In the gearbox that rolls a robot's forearm, one shaft takes torque from a wheel and passes it to the large output gear. Positions run along the shaft from the lower bearing's inner face.

- Bearings: 12 × 28 × 8 mm, at −8 to 0 and 56 to 64 mm.
- Driven wheel: 17 mm bore, 5 mm wide key, from 18 to 32 mm; pressed on from the lower end.
- Output gear: module 1.5, 96 teeth, 20°, from 35 to 53 mm, 84.75 mm between axes.
- Another wheel passes 10.4 mm from this axis between 3 and 15 mm.
- The upper bearing overlaps the output gear by 2.75 mm, so it is fitted last. Its fitting force must not go through the lower bearing.
- Torque: 28 N m at the peak, reversing. Play in the mesh: about 0.04 mm.
- Runs in grease; 200 a year.

The output gear and axis distance leave 17 teeth. They are cut into the shaft itself: a separate pinion on a 17 mm seat would have under 0.1 mm of metal between keyway and tooth root.

The teeth carry 28 / 0.01275 = 2.2 kN, about 270 MPa at the root. That calls for 16MnCr5, turned, hobbed and case-hardened, with ground seats and teeth honed to size.

Below the wheel the shaft is 15 mm, so the 17 mm bore slips over it and the passing wheel clears by 2.9 mm. The wheel's seat is 0.03 mm oversize for a press fit and ends at a 21 mm collar. That collar lies under the tooth roots, so the hob can run out.

An M5 thread in the upper end takes a screw that draws the last bearing on. The force stays within the shaft's own end.

The part in CadQuery (millimetres):

```python
"""Slow countershaft. The lower bearing's inner face lies at z = -100, and the upper end points to +z."""

import math
import cadquery as cq

LEAD = 0.5  # lead-in chamfer of bores and spigots
PRESS = 0.03
PITCH = {5: 0.8}
KEY = {17: (5, 5, 2.3)}  # DIN 6885: width, height, depth in the hub
DRILL_POINT = 140


def polar(r, angle):
    return r * math.cos(math.radians(angle)), r * math.sin(math.radians(angle))


def drilled_depth(d, depth):
    """How deep the drill's full diameter goes: three pitches past a blind thread."""
    return depth + 3 * PITCH[d]


def key_floor(shaft):
    """How far from the axis a key lies: 0.1 of play stays over its back."""
    _, height, depth = KEY[shaft]
    return shaft / 2 + depth - 0.1 - height


PRESSURE_ANGLE, BACKLASH = 20, 0.02


def pitch_radius(module, teeth):
    return module * teeth / 2


def tip_radius(module, teeth):
    return pitch_radius(module, teeth) + module


def flank(module, teeth):
    """One involute flank from root to tip, as radius and angle from the tooth's middle."""
    involute = lambda a: math.tan(a) - a
    pitch = pitch_radius(module, teeth)
    base = pitch * math.cos(math.radians(PRESSURE_ANGLE))
    half = (math.pi * module / 2 - BACKLASH) / (2 * pitch) + involute(math.radians(PRESSURE_ANGLE))
    root = pitch - 1.25 * module
    return [(r, math.degrees(half - involute(math.acos(min(base / r, 1))))) for r in (root, max(base, root), pitch, tip_radius(module, teeth))]


def toothed(module, teeth, level):
    """A spur gear's outline, with a tooth on +x."""
    root, start, pitch, tip = flank(module, teeth)
    sketch = cq.Workplane("XY", origin=(0, 0, level)).moveTo(*polar(root[0], -root[1]))
    for k in range(teeth):
        at = lambda point, side, step=0: polar(point[0], 360 * (k + step) / teeth + side * point[1])
        sketch = (
            sketch.lineTo(*at(start, -1))
            .threePointArc(at(pitch, -1), at(tip, -1))
            .threePointArc(at(tip, 0), at(tip, 1))
            .threePointArc(at(pitch, 1), at(start, 1))
            .lineTo(*at(root, 1))
            .threePointArc(at(root, 0, 0.5), at(root, -1, 1))
        )
    return sketch.close()


GEAR_FLOOR = -100
GEAR_FACE = -44
SLOW_PINION = (1.5, 17)  # module, teeth
MIDDLE_PLANE = (-82, -68)
SLOW_PLANE = (-65, -47)
COUNTER_BEARING = (12, 28, 8)  # 6001

SLOW_SEAT = 17
SLOW_KEY = (SLOW_SEAT, sum(MIDDLE_PLANE) / 2, 10)
SLOW_DRAW_HOLE = (5, 10)  # thread, depth

journal, width = COUNTER_BEARING[0] / 2, COUNTER_BEARING[2]
collar = math.floor(2 * pitch_radius(*SLOW_PINION) - 2.5 * SLOW_PINION[0]) / 2
seat = SLOW_SEAT / 2 + PRESS / 2
bottom, top = GEAR_FLOOR - width, GEAR_FACE + width

# Turned shaft
shaft = (
    cq.Workplane("XZ")
    .polyline([
        (0, bottom),
        (journal - LEAD, bottom),
        (journal, bottom + LEAD),
        (journal, GEAR_FLOOR),
        (7.5 - 0.3, GEAR_FLOOR),
        (7.5, GEAR_FLOOR + 0.3),
        (7.5, MIDDLE_PLANE[0] - 1),
        (seat - LEAD, MIDDLE_PLANE[0] - 1),
        (seat, MIDDLE_PLANE[0] - 1 + LEAD),
        (seat, MIDDLE_PLANE[1]),
        (collar, MIDDLE_PLANE[1]),
        (collar, SLOW_PLANE[1]),
        (7.5, SLOW_PLANE[1]),
        (7.5, GEAR_FACE - 0.3),
        (7.5 - 0.3, GEAR_FACE),
        (journal, GEAR_FACE),
        (journal, top - LEAD),
        (journal - LEAD, top),
        (0, top),
    ])
    .close()
    .revolve(360, (0, 0), (0, 1))
)

# Pinion
shaft = shaft.union(toothed(*SLOW_PINION, SLOW_PLANE[0]).extrude(SLOW_PLANE[1] - SLOW_PLANE[0]))

# Tapped draw hole
thread, depth = SLOW_DRAW_HOLE
core, deep = (thread - PITCH[thread]) / 2, drilled_depth(thread, depth)
draw_hole = (
    cq.Workplane("XZ", origin=(0, 0, top))
    .polyline([
        (0, -deep - core / math.tan(math.radians(DRILL_POINT / 2))),
        (core, -deep),
        (core, -depth),
        (thread / 2, -depth),
        (thread / 2, 0),
        (0, 0),
    ])
    .close()
    .revolve(360, (0, 0), (0, 1))
)

# Keyseat
key_shaft, middle, length = SLOW_KEY
keyseat = (
    cq.Workplane("YZ", origin=(key_floor(key_shaft), 0, middle))
    .slot2D(length, KEY[key_shaft][0], 90)
    .extrude(key_shaft / 2)
)

result = shaft.cut(draw_hole).cut(keyseat)
```
